This is the left side of a palletizer's box column, 2,760 mm from turntable to head plate. Measure heights from the turntable and depths from the turning axis, positive to the rear.

The wall runs from the back of a front edge strip at -182 to the column's rear face at +170. The front wall lies from -80 to -72 and the back wall from 162 to 170; the two side walls stand 500 apart over their outsides. On this wall sit a conduit fitting, M50 × 1.5, at depth 65 and height 1,775; a cable gland, M32 × 1.5, at 65 and 2,650; and a bracket on two M6 screws at 96 and 118, height 1,537. Inside, the counterweight's guide, a 30 mm square bar from 115 to 145, runs the wall's whole height and is welded to it.

The middle of the arm's carriage rides up to 2,330, and the arm brings 5.7 kN m fore and aft, plus 3 kN m of twist. Bending of the column may lower the wrist, 2.1 m out, by no more than 3 mm. 120 a year.

Stiffness governs, since the wrist magnifies any lean of the column. I take a flat S235 plate 352 wide and 8 thick, laser cut, then welded to its neighbours along its edges. It stays flat because a 2,760 mm wall is awkward to fold true.

Counting only the two side walls, I = 2 × 8 × 352³ / 12 = 58 × 10⁶ mm⁴. The 5.7 kN m then tilts the carriage by 0.0011 rad, which is 2.3 mm at the wrist, and the stress is 17 MPa. Front and back walls improve on that. They also close the box, so the twist adds about 1.6 MPa of shear, and more beside any opening in those walls.

All four threads are cut straight into the plate: 8 mm gives the M50 and M32 fittings five turns and the M6 screws more than their own diameter. No bosses are needed. The M6 hole at 118 spans 115 to 121, so the guide covers it from behind and the guide's front weld would run along its rim. Tap it before the guide goes on, and leave that weld out for 20 mm above and below the hole.

The part in build123d (millimetres):

```python
"""Left wall, lying on its outer face: x is the depth from the turning axis, y the height above the turntable, z runs into the column."""

import math
from collections import namedtuple
from build123d import *

ADD, CUT = Mode.ADD, Mode.SUBTRACT
UP = (0, 0, 1)
DOWN = (0, 0, -1)
FRONT = (0, -1, 0)
BACK = (0, 1, 0)
PITCH = {3: 0.5, 4: 0.7, 6: 1, 8: 1.25, 10: 1.5, 12: 1.75, 14: 2, 16: 2, 20: 2.5}
TAP_DRILL = {3: 2.5, 4: 3.3, 6: 5, 8: 6.8, 10: 8.5, 12: 10.2, 14: 12, 16: 14}
CLEAR = {3: 3.2, 4: 4.5, 6: 6.6, 8: 9, 10: 11, 12: 13.5, 14: 15.5, 20: 22}
COUNTERBORE = {6: (11, 6.5), 8: (15, 9), 10: (18, 10.5), 12: (20, 12.5)}
Drilling = namedtuple("Drilling", "at along d depth through tap pitch thread ream bore", defaults=(True, 0, 0, 0, False, None))


def sin(angle):
    return math.sin(math.radians(angle))


def grid(xs, ys, z):
    return [(x, y, z) for x in xs for y in ys]


def both(half, middle=0):
    return middle - half, middle + half


def drilled(points, d, depth, along=DOWN, **more):
    return [Drilling(p, along, d, depth, **more) for p in points]


def clearance(points, size, depth, along=DOWN, sunk=False):
    return drilled(points, CLEAR[size], depth, along, bore=COUNTERBORE[size] if sunk else None)


def tapped(points, size, thread, along=DOWN, through=False, fine=None):
    """A blind hole is drilled three pitches deeper than its thread."""
    pitch = fine or PITCH[size]
    return drilled(points, size - fine if fine else TAP_DRILL[size], thread if through else thread + 3 * pitch, along,
                   through=through, tap=size, pitch=pitch, thread=thread)


FLOOR_T = 20
DRUM_H = 320
RING_H = 56
REGISTER = 3
TOP_T = 25
TOP_Z = FLOOR_T + DRUM_H
RING_Z = TOP_Z + TOP_T - REGISTER
TABLE_T = 25
TABLE_Z = RING_Z + RING_H - REGISTER
COLUMN_Z = TABLE_Z + TABLE_T
COLUMN_W, COLUMN_FRONT, COLUMN_BACK, COLUMN_H, WALL = 500, -190, 170, 2760, 8  # four flat walls, too long to fold
OUTLET_Y, ARM_OUTLET, HEAD_OUTLET = 65, 1775, 2650
OUTLET_TAPS = [tapped([(OUTLET_Y, h, 0)], size, WALL, UP, True, 1.5)[0] for h, size in ((ARM_OUTLET, 50), (HEAD_OUTLET, 32))]
DRAG_Y = 50
DRAG_Z = 1545
DRAG_T = 40
DRAG_PITCH = 50
DRAG_FIXED = 9
DRAG_BEND = 8
DRAG_MOVING = 17
DRAG_R = DRAG_PITCH / 2 / sin(90 / DRAG_BEND)
ANGLE_H = 36
ANGLE_SCREWS = (26, 48)
DRAG_SCREWS = both(24)
DRAG_HOLES = (clearance(grid(DRAG_SCREWS, [DRAG_T / 2], DRAG_FIXED * DRAG_PITCH - ANGLE_H / 2), 6, DRAG_T, FRONT)
              + clearance(grid(DRAG_SCREWS, [-2 * DRAG_R - DRAG_T / 2], DRAG_MOVING * DRAG_PITCH - ANGLE_H / 2), 6, DRAG_T, BACK))
FIXED_ANGLE_AT = (-COLUMN_W / 2, DRAG_Y + DRAG_HOLES[0].at[1], DRAG_Z + DRAG_HOLES[0].at[2])
LEFT_WALL_TAPS = tapped([(FIXED_ANGLE_AT[1] + y, FIXED_ANGLE_AT[2] - COLUMN_Z, 0) for y in ANGLE_SCREWS], 6, WALL, UP, True)


def block(xs, ys, zs, mode=ADD):
    with Locations(tuple(sum(span) / 2 for span in (xs, ys, zs))):
        Box(*(abs(b - a) for a, b in (xs, ys, zs)), mode=mode)


def drill(holes):
    cutters = []
    for hole in holes:
        steps = [(hole.d, hole.depth), (hole.tap, hole.thread), hole.bore or (0, 0)]
        cutters.append([Solid.make_cylinder(d / 2, depth, Plane(hole.at, z_dir=hole.along)) if d else None for d, depth in steps])
    for stage in reversed(list(zip(*cutters))):
        if any(stage):
            add([cutter for cutter in stage if cutter], mode=CUT)


def make_right_wall():
    with BuildPart() as wall:
        block((COLUMN_FRONT + WALL, COLUMN_BACK), (0, COLUMN_H), (0, WALL))
    return wall.part


with BuildPart() as wall:
    add(make_right_wall())
    drill(OUTLET_TAPS + LEFT_WALL_TAPS)

result = wall.part
```
